Solid rubber makes the heel of a prosthetic foot too hard at heel strike. This insert softens it.

Measured from the shank's axis (x = 0, toes toward +x) and the sole (z = 0):
- The rigid keel above it slopes from z = 20 at x = −22 to z = 30 at x = −38. At least 2 mm of rubber must stay under the keel.
- A 32 mm access hole for a bolt stands on the axis; leave at least 4 mm of rubber beside it.
- The heel ends at x = −60 and is about 57 mm wide; rubber must stay on all four sides of the insert.
- The heel's back end should sink about 4 mm at each step. The rubber round the insert shares the load.
- The foot is cured hot, so the insert goes in afterwards, from below.
- It meets wet ground and frost.
- Quantity: 200 a year.

Rubber hardly changes volume, so a solid heel can only sink by bulging. A foam insert gives it somewhere to go. Soft foam does this and weighs almost nothing, and a bevelled strip sawn to length needs no mould. The foam must be closed-cell: open cells would fill with water through the bare base, and freeze hard.

The section follows the keel: 17 mm high in front and 27 mm at the back, which leaves about 2.5 mm of rubber between them, square to the slope. At its back the foam is squeezed by about 2 mm, 7% of its height. The front face stands at x = −22, 6 mm from the bolt's access hole.

The back face leans forward by 2 mm toward the top, so the piece enters its pocket easily from below. At 28 mm wide it leaves rubber on both sides to carry the load. Its flat base lies flush with the sole.

The model, in build123d:

```python
"""Heel wedge. Glued into its pocket from below, once the foot has cured."""

from build123d import *

HEEL_BREAK = -22
KEEL_BACK = -38
KEEL_ARCH = 20
KEEL_TAIL = 30
WEDGE_SKIN = 3  # rubber between the heel wedge and the keel's tail
WEDGE_SIDE, WEDGE_WIDTH = [(HEEL_BREAK, 0), (HEEL_BREAK, KEEL_ARCH - WEDGE_SKIN), (KEEL_BACK, KEEL_TAIL - WEDGE_SKIN), (-40, 0)], 28

with BuildPart() as wedge:
    with BuildSketch(Plane.XZ):
        Polygon(*WEDGE_SIDE, align=None)
    extrude(amount=WEDGE_WIDTH / 2, both=True)

result = wedge.part
```
